The bought camera of a toy-sized quadcopter ends in a bare lens barrel. This part covers the barrel's end and frames the glass.

Datum: lens axis, z forward from the flat nose of the craft.

- Lens barrel: 6.0 mm across, ends at z 2.5.
- Glass: 3.8 mm across, domed, highest point at z 3.3. It must not touch a table when the craft lies on its nose.
- A rim with a 9.5 mm bore is pushed over this part afterwards, up to the nose, and reaches z 3.4. Whatever it covers can't be seen.
- No bright reflections beside the glass.
- 100,000 a year; no mark of manufacture may show from the front.

Black ABS, moulded, gives a dark face without paint. The part is a cap, 9.4 mm across, which leaves 0.05 mm a side in the rim.

Its front wall is 1.0 mm thick and sits on the end of the barrel, so the barrel fixes its depth. The front face is then at z 3.5, 0.2 mm ahead of the glass, which keeps the glass off a table. The aperture is 4.0 mm and opens out toward the front.

The bore is 6.2 mm: 0.1 mm a side for glue, with a small lead-in. The back ends at z 0.6, short of the nose. That gap is hidden inside the rim and leaves room for the gate's scar, so the scar stays out of sight and the part still seats fully.

The front isn't yet free of marks as drawn: the melt parts round the aperture and joins again beyond it, which leaves a weld line across the face. Polished black would also glint beside the glass. Before the part is made, the mould's front face and the aperture's flare must be given a fine spark-eroded texture, Ra 2 to 3 µm, and the mould be run warm, at 70 to 80 °C, so that the line is faint and the texture hides it.

The part in CadQuery (millimetres):

```python
"""Lens face."""

import cadquery as cq

NOSE_Y = -26.2
CEMENT = 0.1
LENS_D = 6.0
FACE_D = 9.4
FACE_Y = -29.7
APERTURE = 4.0
FACE_L, FACE_BACK = NOSE_Y - FACE_Y, 0.6  # inside the bezel the face ends short of the nose, which leaves room for its gate's scar

long = FACE_L
face = (
    cq.Workplane("XZ")
    .polyline([
        (LENS_D / 2 + CEMENT, FACE_BACK + 0.3),
        (LENS_D / 2 + 0.3, FACE_BACK),
        (FACE_D / 2, FACE_BACK),
        (FACE_D / 2, long - 0.6),
        (FACE_D / 2 - 0.15, long),
        (APERTURE / 2 + 0.3, long),
        (APERTURE / 2, long - 0.4),
        (APERTURE / 2, long - 1),
        (LENS_D / 2 + CEMENT, long - 1),
    ])
    .close()
    .revolve(360, (0, 0, 0), (0, 1, 0))
)

result = face
```
